- Closes one end of a pivot on a robot's leg and holds the sensor that reads its angle.
- Seat: the flat face of a fork's cheek, 22 mm in radius, with a 28 mm bore 1 mm deep and three M3 threads on a 35 mm circle.
- The pin's end stands 1.5 mm out of that face. It carries a 6 mm magnet, whose field the cap must not disturb.
- Sensor board: 28 × 12 × 1.6 mm. Its chip belongs over the magnet, 6.5 mm from the board's middle, with 3 mm between magnet and board. The plug goes in from the side.
- Must stay central and take knocks from outside.
- 40 a year, indoors. It is in view, as a colour accent.

Steel would draw the magnet's field aside, so the cap is aluminium. I turn it from 6061-T6 bar and mill the board's slot afterwards.

A spigot 0.8 mm long and 27.96 across centres it in the bore. The chip is centred over the pin only if the board is bonded in the right place.

Depth follows from the stack. The magnet's face is at 1.5 mm, then come 3 mm to the board and 1.6 for the board, so the floor lies at 6.1. With a total of 8 mm, 1.9 remain as a roof against knocks.

The board is bonded to that floor in a slot 12.2 mm wide, which runs out through the rim. Its plug can go in there with the cap already screwed on. Nothing stops the board along the slot, and pushed home it would sit 0.5 mm too far in. So while the glue sets, I push it against a loose 2.5 mm pin, stood between its inner end and the wall of the 20 mm recess: that puts the chip on the axis.

The outside is 44 mm, flush with the cheek. Three sunk M3 cap screws and a 1.2 mm chamfer leave nothing to catch, and the part is anodised orange.

The model, in build123d:

```python
"""Encoder cap. The board is bonded in a slot that is open to the rim, where its plug goes in."""

import math
from build123d import *

PLAY = 0.04  # goes on a pilot's bore, or comes off the pilot
CLEAR = {2.5: 2.9, 3: 3.4, 4: 4.5, 5: 5.5, 6: 6.6, 8: 9}
HEAD = {2.5: 4.5, 3: 5.5, 4: 7, 5: 8.5, 6: 10, 8: 13}  # ISO 4762
FORK_IN, FORK_OUT, FORK_R = 14, 23, 22  # the spring pivot's and the hock's forks
PIVOT_BUSH = (17, 9, 23, 1)
BUSH_END = FORK_IN + PIVOT_BUSH[1] - PIVOT_BUSH[3]
CAP_PCD = 35
RED_CAP_T = 8
CAP_PILOT = 28
CAP_BORE = 24
ENCODER = (28, 12)
ENCODER_ROOM = 20
ENCODER_Z = 6.1


def polar(radius, angles):
    return [(radius * math.cos(math.radians(a)), radius * math.sin(math.radians(a))) for a in angles]


def bolt_circle(pcd, count, start=0):
    return polar(pcd / 2, [start + k * 360 / count for k in range(count)])


def discs(d, *spots):
    with BuildSketch() as sketch:
        with Locations(*(spots or [(0, 0)])):
            Circle(d / 2)
    return sketch.sketch


def patch(x0, x1, y0, y1, radius=0):
    with BuildSketch() as sketch:
        with Locations(((x0 + x1) / 2, (y0 + y1) / 2)):
            RectangleRounded(abs(x1 - x0), abs(y1 - y0), radius) if radius else Rectangle(abs(x1 - x0), abs(y1 - y0))
    return sketch.sketch


def section(*corners):
    """Half a section through a round piece, from (r, z) corners; a third number chamfers that corner."""
    points = []
    for before, here, after in zip(corners[-1:] + corners[:-1], corners, corners[1:] + corners[:1]):
        spot = Vector(here[:2])
        points += [spot + (Vector(other[:2]) - spot).normalized() * here[2] for other in (before, after)] if len(here) > 2 else [spot]
    points = [p for p, q in zip(points, points[1:] + points[:1]) if (p - q).length > 1e-6]
    with BuildSketch(Plane.XZ) as sketch:
        Polygon(*points, align=None)
    return sketch.sketch


def pad(sketch, z0, z1, on=Plane.XY, mode=Mode.ADD):
    extrude(on.offset(z0).location * sketch, amount=z1 - z0, dir=on.z_dir, mode=mode)


def pocket(sketch, z0, z1, on=Plane.XY):
    pad(sketch, z0, z1, on, Mode.SUBTRACT)


def turn(*corners, on=Plane.XY, mode=Mode.ADD):
    revolve(on.location * section(*corners), axis=Axis(on.origin, on.z_dir), mode=mode)


def drill(spots, d, z0, z1, on=Plane.XY):
    pocket(discs(d, *spots), z0, z1, on)


def counterbore(spots, m, z0, seat, z1, on=Plane.XY):
    drill(spots, HEAD[m] + 0.5, z0, seat, on)
    drill(spots, CLEAR[m], seat, z1, on)


def cap_spigot():
    depth = BUSH_END + 0.2 - FORK_OUT
    return [(CAP_BORE / 2, depth), ((CAP_PILOT - PLAY) / 2, depth, 0.3), ((CAP_PILOT - PLAY) / 2, 0), (FORK_R, 0)]


room, half = ENCODER_ROOM / 2, ENCODER[1] / 2 + 0.1
with BuildPart() as cap:
    turn((0, ENCODER_Z), (room, ENCODER_Z), (room, 0), (CAP_BORE / 2, 0), *cap_spigot(), (FORK_R, RED_CAP_T, 1.2), (0, RED_CAP_T))
    counterbore(bolt_circle(CAP_PCD, 3), 3, RED_CAP_T, RED_CAP_T - 3.5, 0)
    pocket(patch(-FORK_R, 0, -half, half), -1, ENCODER_Z)

result = cap.part
```
